An optical encoder needs its code disc shut off from dust, and its lamp held over the tracks. Datum: axis and the encoder housing's rear face; z rearward, y up.

- Housing: 62 diameter, M2 threads at 28 radius, at 90, 210 and 330 degrees.
- Disc: 48 diameter, turning between z 3.5 and 4.5.
- Circuit board: 62 diameter, at z 8, with holes over the threads. A notch 13 wide runs from y −15.5 to its lower edge.
- Lamp: 4.7 mm can with a 5.4 mm rim; the lens ends 5.8 from the rim. It shines forward on tracks at y −20.5, with its lens 1 to 1.5 mm from the disc.
- The detector's flat lead, up to 9 wide, passes rearward at y −26.5.
- Outside, a cover with a 78 mm bore; near 100 °C.
- 12,000 a year.

Wall, spacer and lamp holder become one moulding in glass-filled PBT, which keeps its shape at 100 °C. All of it opens along the axis, so a plain two-part mould will do.

The wall is 1.6 thick and 8 high, and fills the gap between housing and board. Three bosses let M2 screws clamp board and ring to the housing together. They stay more than 1 mm outside the disc.

The board's notch would leave the disc open, so a shelf closes it from the front and laps its edges by 1.5 mm. The shelf is 1.6 thick and clears the disc by 1.9. A boss on it rises through the notch to z 11.5. The lamp's rim sits there, which puts the lens at z 5.7, 1.2 mm from the disc. The hole narrows to 4.76 at the rim to keep the can upright. A slit 10 × 1.2 passes the flat lead.

The model, in CadQuery:

```python
"""Dust ring. Closes the gap between housing and board; its shelf closes the board's notch, and holds the lamp over the code tracks."""

from math import cos, radians, sin, tan
import cadquery as cq

DRAFT = 1
CLEAR = {2: 2.4, 3: 3.4, 4: 4.5, 6: 6.6}
ENCODER_D = 62
TRACK_R = 20.5
DUST_H, DUST_WALL, DUST_SCREW_R, DUST_BOSS = 8, 1.6, 28, 5.2
SHELF_LAP, LAMP_SEAT, LAMP_BOSS, LAMP_D, FLEX_SLIT = 1.5, 11.5, 7.8, 4.7, (10, 1.2, 26.5)  # slit: length, width, distance from the axis
BOARD_NOTCH = (13, 15.5)


def polar(r, angle):
    return r * cos(radians(angle)), r * sin(radians(angle))


def circle_of(r, count, start=0):
    return [polar(r, start + 360 * k / count) for k in range(count)]


DUST_SCREWS = circle_of(DUST_SCREW_R, 3, 90)


def section(*points):
    """Half section (radius, z) for a revolve about z."""
    return cq.Workplane("XZ").polyline(points).close()


def lean(length, draft=DRAFT):
    return length * tan(radians(draft))


def level(z):
    return cq.Workplane("XY", origin=(0, 0, z))


def cone(r1, r2, height, position=(0, 0, 0)):
    return cq.Solid.makeCone(r1, r2, height, cq.Vector(*position))


rim = ENCODER_D / 2
part = section(
    (rim - DUST_WALL, 0), (rim, 0), (rim - lean(DUST_H), DUST_H), (rim - DUST_WALL - lean(DUST_H), DUST_H)
).revolve(360, (0, 0), (0, 1))

boss_length = rim - DUST_SCREW_R - DUST_WALL / 2
boss = (
    level(DUST_H)
    .moveTo(DUST_SCREW_R, -DUST_BOSS / 2)
    .lineTo(DUST_SCREW_R + boss_length, -DUST_BOSS / 2)
    .lineTo(DUST_SCREW_R + boss_length, DUST_BOSS / 2)
    .lineTo(DUST_SCREW_R, DUST_BOSS / 2)
    .threePointArc((DUST_SCREW_R - DUST_BOSS / 2, 0), (DUST_SCREW_R, -DUST_BOSS / 2))
    .close()
    .extrude(-DUST_H, taper=DRAFT)
)
for k in range(len(DUST_SCREWS)):
    part = part.union(boss.rotate((0, 0, 0), (0, 0, 1), 90 + 360 * k / len(DUST_SCREWS)))

for x, y in DUST_SCREWS:
    part = part.cut(cq.Workplane(obj=cone(CLEAR[2] / 2 + lean(DUST_H), CLEAR[2] / 2, DUST_H, (x, y, 0))))

shelf = (
    level(DUST_H)
    .center(0, SHELF_LAP - BOARD_NOTCH[1] - rim / 2)
    .rect(BOARD_NOTCH[0] + 2 * SHELF_LAP, rim)
    .extrude(-DUST_WALL)
    .edges("|Z")
    .fillet(2)
    .intersect(level(DUST_H).circle(rim - DUST_WALL / 2).extrude(-DUST_WALL))
    .cut(level(DUST_H).center(0, -FLEX_SLIT[2]).slot2D(*FLEX_SLIT[:2]).extrude(-DUST_WALL))
)
lamp_boss = cone(LAMP_BOSS / 2, LAMP_BOSS / 2 - 0.1, LAMP_SEAT - DUST_H, (0, -TRACK_R, DUST_H))
lamp_hole = cone(
    LAMP_D / 2 + 0.1, LAMP_D / 2 + 0.03, LAMP_SEAT - DUST_H + DUST_WALL, (0, -TRACK_R, DUST_H - DUST_WALL)
)

result = part.union(shelf).union(cq.Workplane(obj=lamp_boss)).cut(cq.Workplane(obj=lamp_hole))
```
